This part supports the front of a microscope's fixed stage and holds the vertical rail on which the nosepiece focuses. Coordinates in mm: x right and y rear from the optical axis, z up from the bench.

- Stand: seat at z 206, y −87 to −42, with M5 threads at x ±10, y −73. An opening goes down through it, x ±28.5, y −61 to −30.5.
- Stage: underside at z 235; M5 screws come down at x ±24, y −74 and reach 10.5 below it.
- Rail: 9 wide, z 140 to 206, foot facing forward on y −50, x 0; M4 threads in the foot at z 153, 173 and 193.
- Guide block on the rail: y −48 to −40, upper end at z 199 in focus. It must stop after rising 7.

The nosepiece weighs 10 N, centred near y 0. A hand puts 20 N on the stage. A forced focus knob drives the block up with 190 N. Spills may run down here. Quantity: 1,000 yearly.

Stage seat and rail face belong in one piece, since a joint between them could tilt the focus travel against the stage. I mill both from one block of 6061-T6 and anodise it against spills.

The head fills the 29 mm between stand and stage and is 64 mm wide. Its underside reaches back to y −42.5, so it overlaps the guide block by 5.5 mm and is itself the upper stop, exactly 7 mm above focus. There 190 N lifts the head about its front edge at y −82. The two M5 screws hold 190 × 37 / 9 = 780 N between them, which is light duty. Their heads are sunk 18 mm so that the stage lies flat, with 11 mm of metal below.

The leg is 26 mm wide and 9 mm thick and hangs into the stand's opening with 2 mm free in front. The rail's screw heads are therefore sunk 4 mm, flush. The 5 mm left under them lets an M4 × 10 reach 5 mm into the rail.

The model, in FreeCAD:

```python
"""Focus column."""

import FreeCAD as App
import Part
from FreeCAD import Vector

TOWER = 206
TOWER_Y = -42
STAGE_Z = 250
STAGE_T = 15
STAGE_FRONT = [(24, -74), (-24, -74)]
Z_RAIL = (66, (-20, 0, 20))
COLUMN_Y = -50
COLUMN_SCREWS = [(10, -73), (-10, -73)]
RAIL_Z = TOWER - Z_RAIL[0] / 2
UP = Vector(0, 0, 1)
FRONT = Vector(0, -1, 0)


def holes(d, depth, places, head=None, way=UP):
    """Holes that go down from each place, against way; head: a counterbore's size and depth."""
    tools = []
    for place in places:
        tools.append(Part.makeCylinder(d / 2, depth, place, -way))
        if head:
            tools.append(Part.makeCylinder(head[0] / 2, head[1], place, -way))
    return tools


def block(x0, x1, y0, y1, z0, z1):
    return Part.makeBox(x1 - x0, y1 - y0, z1 - z0, Vector(x0, y0, z0))


top = STAGE_Z - STAGE_T
column = block(-32, 32, -82, TOWER_Y - 0.5, TOWER, top)
column = column.fuse(block(-13, 13, COLUMN_Y - 9, COLUMN_Y, TOWER - Z_RAIL[0], TOWER)).removeSplitter()

cuts = holes(5.5, 29, [Vector(x, y, top) for x, y in COLUMN_SCREWS], (9.5, 18))
cuts += holes(5, 14, [Vector(x, y, top) for x, y in STAGE_FRONT])
cuts += holes(4.5, 9, [Vector(0, COLUMN_Y - 9, RAIL_Z + z) for z in Z_RAIL[1]], (8, 4), FRONT)

result = column.cut(cuts).removeSplitter()
Part.show(result)
```
